A drone's camera head, about 115 g, hangs from this plate, and four rubber dampers carry the plate. Datum: the head's upright pan axis; x to the left, y rearward.

The dampers stand at (±28, −10) and (±16.2, 20.4). Each has a groove 5.6 mm across and 1 mm wide that grips the plate. From below comes the pan motor's base, 28 mm across, with three M1.6 threads on a 13 mm circle, the first straight behind the axis. Its lead, 0.8 mm thick, comes up 6.5 mm ahead of the axis.

An angle sensor, a disc of 7.94 × 1 mm, must be held on the axis. A peg with a tip of about 2.2 × 2.1 mm rises from the turning arm, 16.6 mm to the left. It must be free over 27° each way and be stopped soon after.

Keep within 35 mm to each side, 19 mm ahead and 27 mm behind. 50,000 a year, dry surroundings.

Everything here lies in one plane, so the plate is a flat stamping, pierced and then blanked in a progressive die. The dampers' grooves set its thickness at 1 mm. Aluminium 5052-H32 is light and shears cleanly.

Four 5.6 mm holes take the dampers. An 8 mm hole on the axis holds the sensor, with 0.06 mm of play for adhesive. Three 1.8 mm holes take the motor's screws, and a fourth of the same size passes the lead, so one size of punch does all four.

The pan stop is an arc slot 3 mm wide at 16.6 mm radius. Its end centres lie at 27° each way, and the peg meets the rounded ends at about 28°. That saves a separate stop. The outline keeps at least 4.2 mm from each damper's centre to the edge and is 66.8 × 41.1 mm overall, with rounded corners.

The model, in CadQuery:

```python
"""Damper plate. The pan axis stands at y = PAN_Y, 97 mm ahead of the program's origin; the plate's underside is at z = 0."""

import math
import cadquery as cq

PAN_Y = -97
PAN_RANGE = (-27, 27)
BASE_PCD = 13
PAN_STOP_R = 16.6
DAMPERS = [(28, -107), (16.2, -76.6)]
SIDES = (1, -1)


def polar(radius, degrees):
    return radius * math.cos(math.radians(degrees)), radius * math.sin(math.radians(degrees))


def pairs(points):
    """Each place on the left, and its twin on the right."""
    return [(s * x, y) for x, y in points for s in SIDES]


def both(half):
    """A symmetric outline from the corners of its left half."""
    return [*half, *((-x, *rest) for x, *rest in reversed(half) if x)]


LINK_BORE = 8
BASE_SCREWS = [polar(BASE_PCD / 2, a) for a in (0, 120, 240)]
LEAD_HOLE = (-BASE_PCD / 2, 0)


def damper_plate_outline():
    """Corners (x, y, radius)."""
    (fx, fy), (rx, ry) = DAMPERS
    return both([(fx + 5.4, fy - 6.4, 5), (fx + 5.4, fy + 5.4, 4), (rx + 5.4, PAN_Y + 1, 4), (rx + 5.4, ry + 5.4, 5), (0, ry + 1, 8)])


PAN_SLOT, STOP_SLOT, PAN_HOLE, DAMPER_HOLE = PAN_RANGE[1], 3, LINK_BORE, 5.6

corners = damper_plate_outline()
plate = cq.Workplane("XY").polyline([(x, y) for x, y, _ in corners]).close().extrude(1)
for x, y, radius in corners:
    plate = plate.edges("|Z").edges(cq.selectors.NearestToPointSelector((x, y, 0.5))).fillet(radius)

damper_holes = cq.Workplane("XY").pushPoints(pairs(DAMPERS)).circle(DAMPER_HOLE / 2).extrude(1)

# The base's x axis runs along the plate's y
pan = cq.Workplane("XY", origin=(0, PAN_Y, 0))
pan_hole = pan.circle(PAN_HOLE / 2).extrude(1)
base_holes = pan.pushPoints([(y, x) for x, y in [*BASE_SCREWS, LEAD_HOLE]]).circle(0.9).extrude(1)

# Stop slot: an arc about the pan axis, with round ends
inner, outer = PAN_STOP_R - STOP_SLOT / 2, PAN_STOP_R + STOP_SLOT / 2
end_x, end_y = polar(PAN_STOP_R, PAN_SLOT)
cap_x, cap_y = polar(STOP_SLOT / 2, PAN_SLOT + 90)
tip_x, tip_y = end_x + cap_x, end_y + cap_y
stop_slot = (
    pan.moveTo(*polar(outer, -PAN_SLOT))
    .threePointArc((outer, 0), polar(outer, PAN_SLOT))
    .threePointArc((tip_x, tip_y), polar(inner, PAN_SLOT))
    .threePointArc((inner, 0), polar(inner, -PAN_SLOT))
    .threePointArc((tip_x, -tip_y), polar(outer, -PAN_SLOT))
    .close()
    .extrude(1)
)

result = plate.cut(damper_holes).cut(pan_hole).cut(stop_slot).cut(base_holes)
```
